- Closes the motor end of a yacht autopilot's drive against spray and waves, and lets the cable out at its tail.
- Datum: the metal body's rear face, 50 mm across. Distances run rearward.
- The body's skirt is 45.7 mm across, with an O-ring of 1.5 mm cord in a groove 43.7 at the bottom, from 1.2 to 3.2 mm. A thread relief 43.4 across runs from 4.5 to 6.5, and an M45 × 1 male thread from there to 12.5.
- Inside stand a 40 mm jacket to 34 mm, a 35.8 mm motor to 43 with its 34.8 mm end cap to 50, and a cable anchor with feet 32 wide to 52, narrowing to a 7.6 mm nose that ends at 72.
- The cable is 5 mm, on the axis. Its ribbed rubber seal, 9 × 4.4 × 5 long, needs a cavity of 8.5 mm.
- Total length 90 mm at most.
- Dealers take it off by hand.
- 5,000 a year.

I mould it in ASA, which stands sun and salt, and put the fastening in the part itself: an M45 × 1 thread, so no screws pierce the wall. Thread and O-ring seat are turned after moulding, in one holding, so they run true. The 46.1 mm seat leaves 1.2 mm for the 1.5 mm cord, a squeeze of 20%.

Outside, the cover starts flush with the 50 mm body and falls to about 17 mm at 80 mm, following the motor and its anchor with a wall of about 2 mm.

In the tail, a boss 11.8 mm across holds the cable seal in a pocket of 8.5 mm. Between pocket and cable are 1.75 mm for a rubber wall of 2.3, so the bore alone squeezes it by 24%. The pocket is 7.5 mm long for a 5 mm seal: no length has to be exact. A floor of 1.8 mm with a 5.4 mm hole keeps the seal in.

CAD program (build123d, mm):

```python
"""Motor cover. The body's rear face is z = 0, and rearward is -z."""

from math import radians, tan
from build123d import *

BODY_D = 50
COVER_BORE = 46.1
SKIRT_L = 12.5
COVER_THREAD = 45
COVER_THREAD_L = 6
FINE_PITCH = 1
COVER_THREAD_TOP, COVER_THREAD_END = COVER_THREAD_L - SKIRT_L + 0.5, -SKIRT_L - 1.5 * FINE_PITCH
LEAD_IN = 0.4
COVER_L, COVER_WALL = 80, 1.8
COVER_ROWS = [(BODY_D / 2, 0), (24.4, -16), (22.5, -36), (20, -49), (16.4, -61), (8.4, -COVER_L)]
TAIL_HOLE, TAIL_FLOOR, TAIL_POCKET_D, TAIL_POCKET_L, TAIL_BOSS_D, TAIL_ROOT = 5.4, 1.8, 8.5, 7.5, 11.8, 4
GROMMET_SEAT = TAIL_FLOOR - COVER_L
DRAFT = 1


def lean(length, angle=DRAFT):
    """How far a drafted wall moves over this length."""
    return length * tan(radians(angle))


floor, mouth, seat_r, thread_r = TAIL_ROOT - COVER_L, GROMMET_SEAT + TAIL_POCKET_L, COVER_BORE / 2, COVER_THREAD / 2
pocket_r, boss_r, hole_r = TAIL_POCKET_D / 2 + lean(TAIL_POCKET_L, 0.6), TAIL_BOSS_D / 2, TAIL_HOLE / 2
with BuildPart() as cover:
    with BuildSketch(Plane.XZ):
        with BuildLine():
            outer = Spline(*COVER_ROWS)
            inner = Spline((thread_r - FINE_PITCH / 2 - 0.1, COVER_THREAD_END), (thread_r - 1, -24), *[(r - COVER_WALL - 0.1, z) for r, z in COVER_ROWS[2:-1]], (COVER_ROWS[-1][0] - 0.1, floor))
            Polyline(outer @ 1, (hole_r, -COVER_L), (hole_r, GROMMET_SEAT), (TAIL_POCKET_D / 2, GROMMET_SEAT), (pocket_r, mouth - LEAD_IN), (pocket_r + LEAD_IN, mouth),
                     (boss_r, mouth), (boss_r + lean(mouth - floor), floor), inner @ 1)
            Polyline(inner @ 0, (thread_r, COVER_THREAD_END), (thread_r, COVER_THREAD_TOP), (seat_r, COVER_THREAD_TOP + 0.5), (seat_r, -LEAD_IN), (seat_r + LEAD_IN, 0), outer @ 0)
        make_face()
    revolve()
    fillet(cover.faces().sort_by(Axis.Z)[0].edges(), 1)

result = cover.part
```
